This lid closes a pool robot's dry box, carries both pumps and hangs the whole unit (about 17 N) from the dome.

Datum: sealing face, box centre; X across, Y along, Z up.
- Box opening 92 x 160 mm, corners 21.5 mm; a 3 mm cord runs 4.7 mm outside it. Screws, 2.9 mm, from below at (±58, ±19), (±58, ±56), (±23, ±92).
- Dome bosses at (±57, ±73), Z 60, screwed from below.
- At the centre, an 18 mm spigot with a 17.5 x 2 mm O-ring, seated at Z 45, locates the unit.
- Pump shafts at (20, -48) and, turned by 180 degrees, (-20, 48). Each needs a 10 x 6 mm shaft seal ending at Z 7.1, motor-seat screws 22.5 mm either way in Y, room for the motor seat's round hat, 14.9 mm across and reaching Z 1, and casing feet at Z 15.6, offset (-40.6, 6.4), (-3.2, -37.6), (29.4, 16.4).
- Steel weights, held sideways by nests on the box's floor, at (24.5, 58.5) and (-24.5, -58.5), tops at Z -32.5, must stay put in a 0.5 m drop.
- 2 m of water. 30,000 a year.

Pressure and flatness rule this part. Two metres of water, 0.02 MPa, over a 92 mm span puts about 0.5 x 0.02 x 92² / 2.5² = 14 MPa into a 2.5 mm plate. PC-ABS takes that easily, but the plate would sag, so low ribs stiffen it.

A 6 mm rib runs round just inside the seal and keeps the rim flat between the twelve screws; each screw's boss is tied to it. Under the plate, a thin skirt drops into the box with 0.3 mm of play.

Four hollow towers rise to the dome. Their holes are 3.7 mm for 2.9 mm screws, so they float, and the central neck alone sets the position. The neck's seat squeezes its O-ring by 22 %.

At each pump, a stepped pocket takes the shaft seal from below, with pilot bosses round it for motor seat and casing. Crossed ribs hang down to 0.6 mm above each weight and hold it in its place in a drop.

The model, in CadQuery:

```python
"""Box lid. Z counts from the pool's floor here, so the sealing face, the brief's Z 0, lies at BOX_TOP = 84."""

from math import radians, tan
import cadquery as cq

BOTH = (1, -1)
CORNERS = ((1, 1), (-1, 1), (-1, -1), (1, -1))
BOX_IN = (92, 160)
BOX_CORNER = 21.5
BOX_WALL = 2.5
BOX_BOTTOM = 13
BOX_TOP = 84
BOX_FLOOR, LID_TOP = BOX_BOTTOM + BOX_WALL, BOX_TOP + BOX_WALL
FLANGE_OUT = 9
LID_SCREWS, LID_EAR_D = [(x * i, y * j) for x, y in ((58, 19), (58, 56), (23, 92)) for i, j in CORNERS], 11  # driven from below, so that the box comes off by itself
TOWERS, TOWER_TOP, TOWER_EAR_D, TOWER_HOLE = [(57 * i, 73 * j) for i, j in CORNERS], 144, 17, 3.7  # the holes float, and the spigot in the neck sets the position
BALLAST_HEIGHT = 36
BALLAST_AT = (BOX_IN[0] / 2 - BOX_CORNER, BOX_IN[1] / 2 - BOX_CORNER)
NECK_TOP, NECK_BORE, NECK_SEAT, SPIGOT_D, SMALL_CORD = 133.5, 18.3, 129, 18, 2
PUMP_AT = (20, -48)
SEAT_SCREW = 22.5
SEAL_D = 10
SEAL_TOP = 91.1
HAT_D = 15
HAT_TOP = 85
CASING_FOOT = 99.6
CASING_SCREWS = [(-40.6, 6.4), (-3.2, -37.6), (29.4, 16.4)]
PILOT_D = 2.4
BOSS_D = 6.6


def rib(w, h, points, height):
    """Upright ribs on top of the lid, centred on the points and narrowing upward."""
    return cq.Workplane("XY", origin=(0, 0, LID_TOP)).pushPoints(points).rect(w, h).extrude(height, taper=1)


def spun(*corners, at=((0, 0),)):
    """A profile in radius and height, revolved about an upright axis at each point."""
    solid = cq.Workplane("XZ").polyline(corners).close().revolve(360, (0, 0, 0), (0, 1, 0)).val()
    return cq.Workplane("XY").pushPoints(at).eachpoint(lambda loc: solid.moved(loc))


def boss(end, root, at, d=BOSS_D):
    return spun((0, root), (d / 2 + (end - root) * tan(radians(0.75)), root), (d / 2, end), (0, end), at=at)


def pilot(mouth, floor, at, d=PILOT_D):
    """The cored hole for a thread-forming screw, with its lead-in."""
    lead = 0.4 if floor > mouth else -0.4
    return spun((0, mouth), (d / 2 + 0.4, mouth), (d / 2, mouth + lead), (d / 2 - abs(floor - mouth) * tan(radians(0.6)), floor), (0, floor), at=at)


def at_pumps(*points):
    """Points given from a pump's axis, for both pumps; the two ends are the same, turned about Z."""
    return [(s * (PUMP_AT[0] + x), s * (PUMP_AT[1] + y)) for s in BOTH for x, y in points]


def box_plan(out):
    """The plan of the sealed box, so far outside the inner face of its rim."""
    return cq.Sketch().rect(BOX_IN[0] + 2 * out, BOX_IN[1] + 2 * out).vertices().fillet(BOX_CORNER + out)


part = (
    cq.Workplane("XY", origin=(0, 0, BOX_TOP))
    .placeSketch(box_plan(FLANGE_OUT)).extrude(BOX_WALL)
    .pushPoints(LID_SCREWS).circle(LID_EAR_D / 2).extrude(BOX_WALL)
    .pushPoints(TOWERS).circle(TOWER_EAR_D / 2).extrude(BOX_WALL)
)
underside = cq.Plane(origin=(0, 0, BOX_TOP), xDir=(1, 0, 0), normal=(0, 0, -1))
part = part.union(
    cq.Workplane(underside).placeSketch(box_plan(-0.3)).extrude(2, taper=5)
    .cut(cq.Workplane(underside).placeSketch(box_plan(-2)).extrude(2))
)

# A rib over the seal keeps the rim flat; each screw's boss is tied to it
top = cq.Workplane("XY", origin=(0, 0, LID_TOP))
part = part.union(
    top.placeSketch(box_plan(4.5)).extrude(6, taper=1)
    .cut(top.placeSketch(box_plan(2.5)).extrude(7, taper=-1))
)
part = (
    part.union(boss(BOX_TOP + 11.5, LID_TOP, LID_SCREWS))
    .union(rib(6.5, 1.8, [((58 - 5.25) * i, y * j) for y in (19, 56) for i, j in CORNERS], 5.5))
    .union(rib(1.8, 6.5, [(23 * i, (92 - 5.25) * j) for i, j in CORNERS], 5.5))
    .cut(pilot(BOX_TOP, BOX_TOP + 9.8, LID_SCREWS))
)

# Towers that carry the unit from the dome
part = part.union(spun((0, LID_TOP), (7.7, LID_TOP), (6.2, TOWER_TOP), (0, TOWER_TOP), at=TOWERS))
part = part.cut(spun(
    (0, BOX_TOP), (5.5, BOX_TOP), (4, TOWER_TOP - 2.5), (TOWER_HOLE / 2, TOWER_TOP - 2.5),
    (TOWER_HOLE / 2, TOWER_TOP), (0, TOWER_TOP), at=TOWERS,
))

# Neck, with the seat of its O-ring
r, seat = NECK_BORE / 2, SPIGOT_D / 2 + 0.78 * SMALL_CORD
part = part.union(spun((0, LID_TOP), (12.9, LID_TOP), (12.4, NECK_TOP), (0, NECK_TOP)))
part = part.cut(spun(
    (0, BOX_TOP), (r + 0.8, BOX_TOP), (r, NECK_SEAT - 2), (r, NECK_SEAT), (seat, NECK_SEAT),
    (seat, NECK_TOP - 0.8), (seat + 0.5, NECK_TOP), (0, NECK_TOP),
))

# For each pump: the pocket of the shaft seal, and bosses for the motor seat and the casing
r, hat, step = SEAL_D / 2, HAT_D / 2 + 0.05, HAT_TOP + 0.3
pumps = at_pumps((0, 0))
seats = at_pumps(*[(0, s * SEAT_SCREW) for s in BOTH])
casing = at_pumps(*CASING_SCREWS)
part = (
    part.union(spun(
        (0, LID_TOP), (hat + 2.2, LID_TOP), (hat + 2.1, step + 2.2), (r + 2.3, step + 2.2),
        (r + 2.1, SEAL_TOP + 2), (0, SEAL_TOP + 2), at=pumps,
    ))
    .union(boss(BOX_TOP + 11.2, LID_TOP, seats))
    .union(boss(CASING_FOOT, LID_TOP, casing))
    .cut(spun(
        (0, BOX_TOP), (hat + 0.4, BOX_TOP), (hat, BOX_TOP + 0.4), (hat, step), (r + 0.3, step), (r, step + 0.6),
        (r, SEAL_TOP), (2.2, SEAL_TOP), (2.2, SEAL_TOP + 2), (0, SEAL_TOP + 2), at=pumps,
    ))
    .cut(pilot(BOX_TOP, BOX_TOP + 9, seats))
    .cut(pilot(CASING_FOOT, LID_TOP, casing))
)

# Crossed ribs that keep the ballast in its nests if the robot is dropped
bar = cq.Workplane(underside).rect(10, 1.8).extrude(BOX_TOP - (BOX_FLOOR + BALLAST_HEIGHT + 0.6), taper=0.6)
cross = bar.rotate((0, 0, 0), (0, 0, 1), 45).union(bar.rotate((0, 0, 0), (0, 0, 1), 135))
for s in BOTH:
    part = part.union(cross.translate((s * BALLAST_AT[0], s * BALLAST_AT[1], 0)))

# Stiffening ribs
part = (
    part.union(rib(41, 1.8, [(32.5 * i, 9.9 * j) for i, j in CORNERS], 5))
    .union(rib(1.8, 75, [(-5.9 * s, -48.5 * s) for s in BOTH], 5))
    .union(rib(1.8, 74, [(-31.1 * s, -47 * s) for s in BOTH], 5))
)

result = part
```
